Two of a drone's four propellers turn clockwise, seen from above, and each needs a nut that clamps it to its motor and can't work loose in flight. The motor's M5 × 0.8 stud has a left-hand thread and stands 5.5 mm above the propeller's hub. The hub's flat top is 13.7 mm across with a 5.1 bore; below a 1.6 mm roof it is hollow between radii 3.9 and 6.1. Dogs in the hub carry the torque of up to 0.032 N m; thrust pulls up with 3 N at up to 10,000 rpm. The user changes propellers outdoors with fingers or a 2 mm pin, and must tell this nut from its right-hand twin at a glance. Keep within 20 mm above the hub. 100,000 a year.

The nut spins at 10,000 rpm, so it should be light and round: turned from 6061 aluminium bar.

The left-hand thread suits the clockwise rotor. When the motor speeds up, the nut lags behind and tightens. The thread is 6.7 mm long, so it takes in all 5.5 mm of stud; above it, a 4.2 mm hole runs on to 8 mm, which leaves the stud's end free.

A flange 12.6 mm across and 1 thick spreads the clamping force. It reaches past the hub's hollows, so it presses on solid plastic outside them, not just on the thin roof.

The body is 9.6 across, for the fingers, and closes in a rounded tip 12.5 mm up. A 2.1 mm cross hole at 10 mm takes the 2 mm pin for the last turn; it lies above the drilled hole, so the pin doesn't meet the stud. A 2 mm hole would leave the pin no play, and anodising narrows it by about another 0.01 mm. At 2.1 mm the pin keeps about 0.09 mm of play, and 0.19 mm of metal is left above the drilled hole's point. Anodising with black dye protects the surface and marks the left-hand thread.

The part in build123d (millimetres):

```python
"""Black nut."""

import math
from build123d import *

CUT = Mode.SUBTRACT
STUD_D = 5
NUT_D, NUT_H, NUT_FOOT, NUT_TIP, NUT_HOLE, NUT_HOLE_Z, NUT_FLANGE = 9.6, 12.5, 1.5, (2.1, 11.3), 2.1, 10, (12.6, 1)  # the cross hole takes a 2 mm pin
NUT_THREAD, NUT_DRILL, NUT_DRILLED = 6.7, 4.2, 8


def slope(degrees):
    return math.tan(math.radians(degrees))


def nut_arcs():
    """The bullet's flank and its tip."""
    with BuildLine(mode=Mode.PRIVATE):
        flank = TangentArc((NUT_D / 2, NUT_FOOT), NUT_TIP, tangent=(0, 1))
        tip = TangentArc((0, NUT_H), NUT_TIP, tangent=(1, 0))
    return flank, tip


with BuildPart() as nut:
    with BuildSketch(Plane.XZ):
        with BuildLine():
            add(list(nut_arcs()))
            Polyline((0, NUT_H), (0, NUT_DRILLED + NUT_DRILL / 2 * slope(20)), (NUT_DRILL / 2, NUT_DRILLED), (NUT_DRILL / 2, NUT_THREAD), (STUD_D / 2, NUT_THREAD),
                     (STUD_D / 2, 0), (NUT_FLANGE[0] / 2, 0), (NUT_FLANGE[0] / 2, NUT_FLANGE[1]), (NUT_D / 2, NUT_FLANGE[1]), (NUT_D / 2, NUT_FOOT))
        make_face()
    revolve(axis=Axis.Z)
    with Locations(Location((0, 0, NUT_HOLE_Z), (90, 0, 0))):
        Cylinder(NUT_HOLE / 2, NUT_D, mode=CUT)

result = nut.part
```
